Job: keep weld spatter off the front wheels and front wall of a small welding carriage. The arc burns about 170 mm in front of the carriage's centre, at plate level.

From the centre (x along the seam, y to the rear, z up from the plate):

- Two bosses with M5 threads face forward at y = -75, x = ±38, z = 21.
- The front tyres are 50 mm across, centred at x = ±92, z = 25. They are fitted through open arches in covers whose front faces lie at y = -108 and inner faces at x = ±55.5.
- A lip of the body reaches up to z = 13 below the guard.
- Guide arms pass at x = ±126, and their noses come back to y = -124. A fillet of 12 mm radius joins each nose to its arm, and runs out on the arm's inner face at y = -112.
- The torch needs the space within x ±45, in front of y = -85.

Users knock it and touch its edges. It must come off with the two screws. We build 400 carriages a year.

Spatter must not stick, so the guard is brass C260. It is one 1.21 mm strip, laser-cut and bent four times, which needs no special tool at 400 a year.

The middle of the strip bolts to the bosses at y = -75. At x = ±49 it turns forward, which leaves the torch its gap, and then outward into two wings at y = -114. These stand about 5 mm in front of the wheel covers and 10 mm behind the guide noses. They end at x = ±124, 2 mm short of the arms and just under 2 mm from the fillets that join these to the noses.

Up to x = ±55 the strip is 36 mm high and sits from z = 14 to 50. It clears the body's lip by 1 mm and reaches the top of the tyres. Wings with the same lower edge would leave the lowest 14 mm of the tyres open to spatter, which also flies low from an arc at plate level. So from x = ±55 outward the wings reach down to z = 6; the lip ends at y = -106, behind them. The last 6 mm must stay open so that the guard clears the plate, and some low spatter will still reach the foot of the tyres there.

The bends have an inside radius of one thickness. The wings' outer corners are rounded to 5 mm, those of the steps at x = ±55 to 2 mm, and the exposed edges broken by 0.25 mm, because hands reach in here. Two 5.5 mm holes take the screws.

The part in build123d (millimetres):

```python
"""Spatter guard. A brass strip that steps back round the torch. The lower edge of its middle lies on z = 0; its wings reach lower."""

import math
from typing import NamedTuple
from build123d import *

NY = (0, -1, 0)
PZ = (0, 0, 1)
SIDES = (-1, 1)  # left, right
PITCH = {2: 0.4, 3: 0.5, 4: 0.7, 5: 0.8, 6: 1, 8: 1.25, 10: 1.5, 12: 1.75, 14: 1.5, 16: 2}  # ISO metric coarse; M14 is fine
TAP_DRILL = {2: 1.6, 3: 2.5, 4: 3.3, 5: 4.2, 6: 5, 8: 6.8, 10: 8.5, 12: 10.2, 14: 12.5, 16: 14}
CLEAR = {2: 2.4, 3: 3.4, 4: 4.5, 5: 5.5, 6: 6.6, 8: 9}
SUNK_HEAD = {3: 6.72, 4: 8.96, 6: 13.44}  # ISO 10642
EDGE_BREAK = 0.25  # brushed onto the cut edges of sheet that a hand meets


def tan(angle):
    return math.tan(math.radians(angle))


def frame(at, z=PZ, x=None):
    """The place whose origin lies at `at`, with its Z along z."""
    return Plane(origin=at, x_dir=x, z_dir=z).location


class Bore(NamedTuple):
    """A hole that starts at `at` and runs `along`. kind: drill, flat (flat-bottomed), tap, ream or bore. sink: its mouth's diameter at 90 degrees."""
    at: tuple
    along: tuple
    d: float
    depth: float
    kind: str = "drill"
    blind: bool = False
    sink: float = 0

    @property
    def pilot(self):
        """The drill that goes in first."""
        if self.kind == "ream":
            return round(self.d - 0.2, 1) if self.d <= 13 else math.floor(2 * self.d - 0.6) / 2
        return TAP_DRILL[self.d] if self.kind == "tap" else self.d

    @property
    def pilot_depth(self):
        return self.depth + self.blind * (2.5 * PITCH[self.d] if self.kind == "tap" else 0.6 if self.kind == "ream" else 0)


def clearance(at, along, d, depth, sunk=False):
    return Bore(at, along, CLEAR[d], depth, sink=SUNK_HEAD[d] if sunk else 0)


GUARD_X, GUARD_STEP_X, GUARD_FRONT, GUARD_BACK, GUARD_Z, GUARD_H, GUARD_T, GUARD_CORNER_R = 124, 49, -114, -75, 14, 36, 1.21, 5
GUARD_SCREWS = [(s * 38, 21) for s in SIDES]
GUARD_WING_X, GUARD_DROP, GUARD_DROP_R = 55, 8, 2  # from here outward, clear of the body's lip, the wings reach so much lower; corner radius of the step


def rounded_outline(corners, plane=Plane.XY):
    """A polygon through (u, v) or (u, v, corner radius)."""
    with BuildSketch(plane) as outline:
        Polygon(*[c[:2] for c in corners], align=None)
        for u, v, *radius in corners:
            if radius:
                fillet(outline.vertices().sort_by_distance((u, v, 0))[0], radius[0])
    return outline.sketch


def hole_shape(hole):
    r, mouth = hole.d / 2, max(hole.sink, hole.d) / 2
    section = [(0, -0.5), (mouth, -0.5), *([(mouth, 0), (r, mouth - r)] if hole.sink else []), (r, hole.depth)]
    if hole.blind and hole.kind in ("drill", "tap", "ream"):
        section += [(hole.pilot / 2, hole.depth), (hole.pilot / 2, hole.pilot_depth)] * (hole.kind != "drill")
        section.append((0, hole.pilot_depth + hole.pilot / 2 / tan(70)))
    else:
        section.append((0, hole.depth))
    return Solid.revolve(Face(Wire.make_polygon([(u, 0, v) for u, v in section])), 360, Axis.Z).moved(frame(hole.at, hole.along))


def make_holes(holes):
    """Drills, reams and taps the piece that is being built."""
    add([hole_shape(hole) for hole in holes], mode=Mode.SUBTRACT)


t = GUARD_T
front = [(GUARD_X, GUARD_FRONT), (GUARD_STEP_X - t / 2, GUARD_FRONT, 2 * t), (GUARD_STEP_X - t / 2, GUARD_BACK - t, t)]
rear = [(GUARD_STEP_X + t / 2, GUARD_BACK, 2 * t), (GUARD_STEP_X + t / 2, GUARD_FRONT + t, t), (GUARD_X, GUARD_FRONT + t)]
half = front[::-1] + rear[::-1]
with BuildPart() as guard:
    extrude(rounded_outline(half + [(-x, *rest) for x, *rest in half[::-1]], Plane.XY.offset(-GUARD_DROP)), GUARD_H + GUARD_DROP, dir=PZ)
    Box(2 * GUARD_WING_X, -3 * GUARD_FRONT, 2 * GUARD_DROP, align=(Align.CENTER, Align.CENTER, Align.MAX), mode=Mode.SUBTRACT)  # room for the lip
    fillet([e for e in guard.edges().filter_by(Axis.Y) if abs(e.center().X) > GUARD_X - 1], GUARD_CORNER_R)
    fillet([e for e in guard.edges().filter_by(Axis.Y) if abs(abs(e.center().X) - GUARD_WING_X) < 1], GUARD_DROP_R)
    rim = [e for e in guard.edges() if abs(e.center().Z - GUARD_H / 2) > 1 or abs(e.center().X) > GUARD_X - 1]
    chamfer([e for e in rim if abs(e.length - t) > 0.01], EDGE_BREAK)
    make_holes([clearance((x, GUARD_BACK, z - GUARD_Z), NY, 5, t) for x, z in GUARD_SCREWS])

result = guard.part
```
